Each side door of our press brake has a window, through which the operator can see the moving parts behind it. Design the pane: two a machine, 120 a year.

The opening in the door's steel skin is 435 wide and 830 high. One lower corner is cut off by 225 x 205, and the skin has three slots there, which the pane should close too. The pane lies against the inside of the skin, in a steel surround centred on the opening: 485.8 x 881.2 inside, with corner radii of 6, and 6.35 deep. A steel frame closes the surround from behind and presses on the pane through a foam tape, which needs 1 to 2 mm of that depth.

Expect knocks from elbows and from sheet metal parts carried past. Doors are fitted at about 20 °C, and the hall may reach 40 °C in summer.

Sheet metal corners will hit this window, so it has to take a knock without splintering. Polycarbonate does; glass or acrylic could break into the machine. The pane is routed from flat sheet.

I leave it a plain rectangle, 485 x 880, though the opening has a cut corner. It then closes the three slots as well, and the same pane fits both doors. It laps the opening's straight edges by 25 mm, so a push can't easily bow it out of its frame.

Polycarbonate grows more than the steel round it: (65 - 12) × 10⁻⁶ × 880 × 20 = 0.9 mm in height from 20 to 40 °C, and 0.5 mm in width. The surround leaves 1.2 and 0.8 mm, so the pane stays flat. Corner radii of 8 clear the surround's 6.

The sheet is 4.76 thick, which leaves 1.6 mm of the depth for the tape. There are no holes from which cracks could start: it is clamped between skin and frame.

CAD program (OpenSCAD, mm):

```openscad
// Window pane.

$fn = 96;

WINDOW_W = 435;
WINDOW_H = 830;
WINDOW_LAP = 25;
PANE_T = 4.76;

module oblong(w, h, radius) {
    offset(r = radius)
        square([w - 2 * radius, h - 2 * radius], center = true);
}

linear_extrude(height = PANE_T)
    oblong(WINDOW_W + 2 * WINDOW_LAP, WINDOW_H + 2 * WINDOW_LAP, 8);
```
